Each face of a lit puzzle shows nine cells, and light must not leak from one to the next. Design the divider that stands on the LED board and carries a 0.2 mm diffusing film.

Datum: the board's top, on the face's axis.
- LEDs sit at 11.5 mm pitch. The centre cell has two, 4.8 mm either side of the axis.
- Two fixed pegs, 1.6 mm, rise 3 mm at (6.5, -15.3) and (-6.5, 15.3).
- Two 1.4 mm screws pass through at (15.3, -6.5) and (-15.3, 6.5). They clamp a frame that lies on the film and needs centring.
- A pushed-in 1 mm gear pin ends 0.1 mm below the board's top at (6.7, 8.7) and must not climb out.
- A turning cap limits the radius to 20.5 mm; the film may lie up to 5 mm high.

A hard squeeze on the cap can put 30 N on it. Number: 60,000 a year.

White ABS reflects the light back into its cell and moulds cleanly in thin walls.

Four walls, 1.1 mm thick and 3.7 mm high, cross at 6.5 mm from the axis and part the face into nine cells. They end at 18.3 mm, where their corners reach a radius of 19.6 mm. One wall passes over the gear pin and shuts it in, so the pin needs no fastening.

Bosses of 3.8 mm grow round the pegs and screws, and all four lie on the walls, so they take little from the lit area. The peg holes are 1.7 mm and locate the grid.

At the screws, 3 mm spigots rise 0.6 mm above the walls. They pass the film's thickness and centre the frame on top by the last 0.4 mm. All walls and spigots point the same way, and the walls have 0.75 degrees of draft, so a plain two-part mould does it.

The model, in CadQuery:

```python
"""Light grid."""

import cadquery as cq

RIB_DRAFT = 0.75
SLIP = 0.1  # added to the pegs' diameter for their holes
SCREW_CLEAR = 1.6
POST_OUT = 15.3
PEG_D = 1.6
GRID_AT, GRID_WALL = 6.5, 1.1  # four walls between the cells
GRID_END, GRID_H, BOSS_D, SPIGOT_D, SPIGOT_IN = 18.3, 3.7, 3.8, 3, 0.4
FILM_T = 0.2
SCREW_POSTS = [(POST_OUT, -GRID_AT), (-POST_OUT, GRID_AT)]  # the grid's screws go in from above
PEG_POSTS = [(GRID_AT, -POST_OUT), (-GRID_AT, POST_OUT)]  # the fixed pegs that locate the grid


walls = (
    cq.Workplane("XY")
    .rarray(2 * GRID_AT, 1, 2, 1)
    .rect(GRID_WALL, 2 * GRID_END)
    .extrude(GRID_H, taper=RIB_DRAFT)
)
bosses = (
    cq.Workplane("XY")
    .pushPoints(PEG_POSTS + SCREW_POSTS)
    .circle(BOSS_D / 2)
    .extrude(GRID_H, taper=RIB_DRAFT)
)
# spigots for the film and the frame on top of it
spigots = (
    cq.Workplane("XY")
    .workplane(offset=GRID_H)
    .pushPoints(SCREW_POSTS)
    .circle(SPIGOT_D / 2)
    .extrude(FILM_T + SPIGOT_IN)
    .faces(">Z")
    .edges()
    .chamfer(0.2)
)

grid = (
    walls.union(walls.rotate((0, 0, 0), (0, 0, 1), 90))
    .union(bosses)
    .union(spigots)
    .pushPoints(SCREW_POSTS)
    .circle(SCREW_CLEAR / 2)
    .cutThruAll()
    .pushPoints(PEG_POSTS)
    .circle((PEG_D + SLIP) / 2)
    .cutThruAll()
)

result = grid
```
